Closes a mower's electronics housing (IP55) and carries its floating shell; 30,000 a year. Datum: lawn between the drive wheels; x right, y forward, z up, mm. Mirror x unless noted.

- Housing: flat joint z168, 3 mm wall inside outline (133,-122) R30, (133,300) R40, (66,365) R30; Ø4 seal cord 2.3 outside the outline, in a groove 5.2 wide and 3 deep; screws (50,-133),(144,-68),(144,52),(144,150),(144,245),(127,321),(56,376).
- Rear post springs: bore 11.7, foot z194, (103,-70); rubber boots round them, bore 20.8, foot z187, stretched over Ø22 collars.
- Front plungers: Ø24 foot at z158, (85,298); caps on z184 with Ø24.8 spigots, screws y±22.
- Contact holder: z184, (36,342).
- Console: z250, (54,-40),(45,224.5). Button pivots Ø4, z260, (23,-42),(23,-2); springs (0,-57),(0,-17).
- Light guide: window 54×24 at (0,22), screws (38,22).
- Hanging boards: z244.6, (28,-76),(28,46); z237.6, (33,85).
- Ø12 vent (-100,40) and grommet (0,312), z184, unmirrored.
- Height screw: (0,176), neck Ø16.5 at z244, 16.1 at z265, collar top z244; knob rests on z272; Ø4 detent balls (20,176), z282, on 14 mm springs.

Each post: 27 N upward, 8 N sideways.

The lid must seal although a dozen things fasten to it. So the screw holes for outside fittings are blind, in bosses that hang inward. The plungers' pots and the detents' towers have closed floors too. The openings left are the window, the neck and the two 12 mm holes, each closed by its own fitting.

PP-GF30 at 3 mm is stiff enough to span the housing with ribs under the deck. The deck lies at z 184, and a hump rises to z 250 for the console and the boards under it. A spigot enters the housing with 0.4 mm of play and centres the joint.

At the rear posts, 12.1 mm spigots grip the springs' smaller bore. The height screw's neck runs in a sleeve 28 mm long, which keeps it upright.

All features lie along z, so the mould opens straight, without slides; the body has 2° of draft. On the spigot's outside, under the rim, that draft would run the wrong way and leave an undercut of 0.07 mm a side. So the spigot has a draft of its own and narrows downward by 0.5°.

The model, in FreeCAD:

```python
"""Lid."""

import math
import FreeCAD as App
import Part
from FreeCAD import Vector

WALL = 3
BIG_PILOT = 3.3
BIG_CLEAR = 4.8
BIG_BOSS = 9
BIG_DEEP = 11.5
SMALL_PILOT = 2.3
SMALL_BOSS = 6.5
SMALL_DEEP = 9
BOARD = 1.6
PLAN = [(133, -122, 30), (133, 300, 40), (66, 365, 30)]  # right half at the seam: x, y, radius
SEAM_Z = 168
DECK_Z = 184
HUMP_Z = 250
HUMP = [(62, -110, 20), (66, 55, 40), (95, 95, 40), (95, 233, 35)]
RIM_W = 7.5
LID_SCREWS = [(50, -133), (144, -68), (144, 52), (144, 150), (144, 245), (127, 321), (56, 376)]
PANEL_Z = 243
PANEL_SCREWS = [(28, -76), (28, 46)]
RADIO_Y, RADIO_Z, RADIO_SCREW = 85, 236, 33
VENT_AT = (-100, 40)
GROMMET_AT = (0, 312)
NOSE_SCREWS = [(36, 342)]
CUTTER_Y = 176
COLLAR_Z = 241
DETENT_R, DETENT_BALL, DIMPLE_D, DETENT_TOP, NECK_D, NECK_TOP = 20, 4, 2.8, 282.8, 16, 272
REAR_POST = (103, -70)
FRONT_POST = (85, 298)
POST_Z = 194
SPIGOT = (12, 8)
COLLAR_D = 22
PLUNGER_Z = 158
POT_D = 25
CAP_PITCH = 44
CONSOLE_SCREWS = [(54, -40), (45, 224.5)]
STOP_Y = -69
START_Y = -29
BUTTON_FOOT = 262.5
LEVER_T = 2.5
LEVER_W = 43
TRUNNION_D = 4
PIVOT_AHEAD = 27
SPRING_AHEAD = 12
LAMP_Y = 29
BAR_Y = 15


def rounded(corners, z, grow=0):
    """The outline through corners (x, y, radius) at height z, anticlockwise, grown all round."""
    points, edges, ends = [Vector(c[0], c[1], z) for c in corners], [], []
    for k, corner in enumerate(corners):
        a = (points[k] - points[k - 1]).normalize()
        b = (points[(k + 1) % len(points)] - points[k]).normalize()
        turn = math.atan2(a.cross(b).z, a.dot(b))
        out = (Vector(a.y, -a.x, 0) + Vector(b.y, -b.x, 0)).normalize()
        tip = points[k] + out * (grow / math.cos(turn / 2))
        r = max(corner[2] + math.copysign(1, turn) * grow, 0.3) if corner[2:] else 0
        leg = r * abs(math.tan(turn / 2))
        ends.append((tip - a * leg, tip - out * math.copysign(r / math.cos(turn / 2) - r, turn), tip + b * leg, r))
    for (a, middle, b, r), following in zip(ends, ends[1:] + ends[:1]):
        if r:
            edges.append(Part.Arc(a, middle, b).toShape())
        edges.append(Part.LineSegment(b, following[0]).toShape())
    return Part.Wire(edges)


def both(half):
    """Places or corners of the right half, and their mirror images."""
    return [*half, *[(-p[0], *p[1:]) for p in half[::-1]]]


def oblong(w, d, r=0, x=0, y=0):
    return [(x + sx * w / 2, y + sy * d / 2, *[r] * bool(r)) for sx, sy in ((1, -1), (1, 1), (-1, 1), (-1, -1))]


def ring(r, count, start=0, x=0, y=0):
    return [(x + r * math.cos(a), y + r * math.sin(a)) for a in (math.radians(start + 360 * k / count) for k in range(count))]


def shrink(z0, z1, draft):
    return abs(z1 - z0) * math.tan(math.radians(draft))


def prism(corners, z0, z1, draft=0, grow=0):
    """An outline drawn from z0, where it has its size, to z1 with draft."""
    start = rounded(corners, z0, grow)
    if not draft:
        return Part.Face(start).extrude(Vector(0, 0, z1 - z0))
    return Part.makeLoft([start, rounded(corners, z1, grow - shrink(z0, z1, draft))], True, True)


def peg(d, z0, z1, draft=0, x=0, y=0):
    base, way = Vector(x, y, z0), Vector(0, 0, -1 if z1 < z0 else 1)
    if not draft:
        return Part.makeCylinder(d / 2, abs(z1 - z0), base, way)
    return Part.makeCone(d / 2, d / 2 - shrink(z0, z1, draft), abs(z1 - z0), base, way)


def join(body, shapes):
    return body.fuse(shapes).removeSplitter()


def bosses(body, d, z0, z1, draft, at):
    return join(body, [peg(d, z0, z1, draft, *p[:2]) for p in at])


def holes(body, d, z0, z1, draft, at):
    return body.cut([peg(d, z0, z1, draft, *p[:2]) for p in at])


def lead_ins(body, d, z, way, at, size=0.6):
    """Chamfers of 30 degrees at the mouths of holes that run from z along way."""
    return holes(body, d + 2 * shrink(0, size, 30), z, z + way * 2 * size, 30, at)


def strip(a, b, width):
    a, b = Vector(a[0], a[1], 0), Vector(b[0], b[1], 0)
    side = (b - a).normalize().cross(Vector(0, 0, 1)) * (width / 2)
    return [(p.x, p.y) for p in (a + side, b + side, b - side, a - side)]


def ribs(body, lines, z0, z1, thick=2):
    return join(body, [prism(strip(a, b, thick), z0, z1, 0.6) for a, b in lines])


def turned(*points, x=0, y=0):
    """Half a section (radius, z), revolved about z."""
    outline = [Vector(r, 0, z) for r, z in points]
    solid = Part.Face(Part.makePolygon(outline + outline[:1])).revolve(Vector(0, 0, 0), Vector(0, 0, 1), 360)
    return solid.translated(Vector(x, y, 0))


BOOT_Z = DECK_Z + WALL


def spigot_section(z):
    """The outline of a spigot that a post's spring is wound on to, from its shoulder at z."""
    d, length = SPIGOT
    return [(d / 2 + 0.045, z), (d / 2 + 0.045, z + length - 1), (d / 2 - 0.6, z + length), (0, z + length)]


def dome(inset):
    """The lid's body, inset from its outside: a low deck, and a hump under the shell's well."""
    body = prism(both(PLAN), SEAM_Z - WALL - inset, DECK_Z - inset, 2, -WALL - 0.35 - inset)
    body = body.makeFillet(5 - inset, [e for e in body.Edges if e.CenterOfMass.z > DECK_Z - inset - 0.01])
    body = join(body, [prism(both(HUMP), DECK_Z - 8, HUMP_Z - inset, 2, 2.5 - inset)])
    return body.makeFillet(5 - inset, [e for e in body.Edges if e.CenterOfMass.z > HUMP_Z - inset - 0.01])


LAMP_FIELD = oblong(54, 24, 4, 0, (LAMP_Y + BAR_Y) / 2)
LAMP_SCREWS = [(38, (LAMP_Y + BAR_Y) / 2)]
BUTTON_YS = (STOP_Y, START_Y)
LEVER_Z, LUG_X = BUTTON_FOOT - LEVER_T, LEVER_W / 2 + 1.4
TRUNNIONS, DETENTS = both([(LUG_X, y + PIVOT_AHEAD) for y in BUTTON_YS]), both([(DETENT_R, CUTTER_Y)])
WEB_Z = 283.5  # the underside of the knob's web, which has the detent's dimples
DETENT_Z = WEB_Z - math.sqrt(DETENT_BALL ** 2 - DIMPLE_D ** 2) / 2
DETENT_SPRING = (3.8, 0.6, 14)
DETENT_FOOT = DETENT_Z - math.sqrt(DETENT_BALL ** 2 - (DETENT_SPRING[0] - 2 * DETENT_SPRING[1]) ** 2) / 2 - DETENT_SPRING[2]


def blind_bosses(body, places, top, d, pilot, deep):
    """Bosses that hang inside the lid and take a screw from outside."""
    body = bosses(body, d, top - 1, top - deep - 2, 0.6, places)
    return holes(body, pilot, top, top - deep, 0, places)


def make_lid():
    plan, axis, roof = both(PLAN), [(0, CUTTER_Y)], HUMP_Z - WALL
    lid = dome(0)
    lid = lid.cut(prism(plan, SEAM_Z + 1, SEAM_Z - 2 * WALL))  # the body's draft ends within the rim
    lid = join(lid, [prism(plan, SEAM_Z, SEAM_Z + WALL, 0, RIM_W)])
    lid = join(lid, [prism(plan, SEAM_Z + 1, SEAM_Z - WALL, 0.5, -WALL - 0.45)])  # the spigot narrows downward, so that it leaves the mould
    lid = lid.makeChamfer(1, [e for e in lid.Edges if e.CenterOfMass.z < SEAM_Z - WALL + 0.01])  # leads the spigot into the chassis
    lid = join(lid, [prism(oblong(11, 11, 2.5, x, y), SEAM_Z, SEAM_Z + WALL) for x, y in both(LID_SCREWS)])
    lid = lid.cut(dome(WALL))
    lid = holes(lid, BIG_CLEAR, SEAM_Z, SEAM_Z + WALL, 0, both(LID_SCREWS))
    lid = ribs(lid, [((side * 127.5, y), (side * x, y)) for side in (1, -1) for x, y in ((66, -25), (96, 120), (96, 180))] + [((-127.5, 258), (127.5, 258))], DECK_Z - 2, DECK_Z - 11)
    for x, y in both([REAR_POST]):  # the rear posts' feet
        lid = join(lid, [turned((0, DECK_Z - 1), (COLLAR_D / 2 + 2, DECK_Z - 1), (COLLAR_D / 2 + 1.8, BOOT_Z), (COLLAR_D / 2, BOOT_Z), (COLLAR_D / 2 - 0.1, POST_Z), *spigot_section(POST_Z), x=x, y=y)])
        lid = holes(lid, 17, DECK_Z - WALL, POST_Z - 2.8, 1, [(x, y)])
        lid = holes(lid, 7, DECK_Z, POST_Z + SPIGOT[1] - 2.5, 1, [(x, y)])
    for x, y in both([FRONT_POST]):  # the lift plungers' pots
        lid = bosses(lid, POT_D + 5, DECK_Z - 1, PLUNGER_Z - 2, 0.6, [(x, y)])
        lid = holes(lid, POT_D + 0.1, DECK_Z, PLUNGER_Z, 0.6, [(x, y)])
        lid = blind_bosses(lid, ring(CAP_PITCH / 2, 2, 90, x, y), DECK_Z, SMALL_BOSS, SMALL_PILOT, SMALL_DEEP - 1)
    lid = blind_bosses(lid, both(NOSE_SCREWS), DECK_Z, BIG_BOSS, BIG_PILOT, BIG_DEEP)
    lid = blind_bosses(lid, both(CONSOLE_SCREWS), HUMP_Z, BIG_BOSS, BIG_PILOT, BIG_DEEP)
    lid = blind_bosses(lid, both(LAMP_SCREWS), HUMP_Z, SMALL_BOSS, SMALL_PILOT, SMALL_DEEP - 1)
    lid = bosses(lid, SMALL_BOSS, roof + 1, PANEL_Z + BOARD + SMALL_DEEP + 2, 0.6, both(PANEL_SCREWS))
    for places, z in ((PANEL_SCREWS, PANEL_Z), ([(RADIO_SCREW, RADIO_Y)], RADIO_Z)):
        lid = bosses(lid, SMALL_BOSS, z + BOARD, roof + 1, -0.6, both(places))
        lid = holes(lid, SMALL_PILOT, z + BOARD, z + BOARD + SMALL_DEEP, 0, both(places))
    # saddles that close the slots of the buttons' levers, and spigots for their springs
    lid = join(lid, [prism(oblong(2.4, TRUNNION_D, 0, *p), roof + 1, LEVER_Z - TRUNNION_D / 2 - 0.2, 0.6) for p in TRUNNIONS])
    lid = bosses(lid, 6.4, roof + 1, HUMP_Z + 1.5, 3, [(0, y + SPRING_AHEAD) for y in BUTTON_YS])
    lid = lid.cut(prism(LAMP_FIELD, roof, HUMP_Z))
    lid = holes(lid, 12, DECK_Z - WALL, DECK_Z, 0, [VENT_AT, GROMMET_AT])
    # the height screw's bearing, and a tower for a detent on each side of it
    lid = join(lid, [turned((0, roof + 1), (40, roof + 1), (40, HUMP_Z), (NECK_D / 2, HUMP_Z + 1.5), (0, HUMP_Z + 1.5), y=CUTTER_Y)])  # takes the screw's thrust at the lowest cut
    lid = bosses(lid, NECK_D + 5.5, roof + 1, NECK_TOP, 0.6, axis)
    lid = bosses(lid, NECK_D + 5.5, roof + 1, COLLAR_Z + WALL + 0.2, 0.6, axis)
    lid = bosses(lid, 8.6, DETENT_TOP, roof + 1, -0.6, DETENTS)
    lid = holes(lid, NECK_D + 0.15, NECK_TOP, COLLAR_Z, -0.56, axis)
    lid = lead_ins(lid, NECK_D + 0.7, COLLAR_Z + WALL + 0.2, 1, axis, 1)
    lid = holes(lid, DETENT_BALL + 0.25, DETENT_TOP, DETENT_FOOT, 0.55, DETENTS)
    lid = holes(lid, 5, roof, DETENT_FOOT - 2.5, 0.6, DETENTS)
    return lid.removeSplitter()


result = make_lid()
Part.show(result)
```
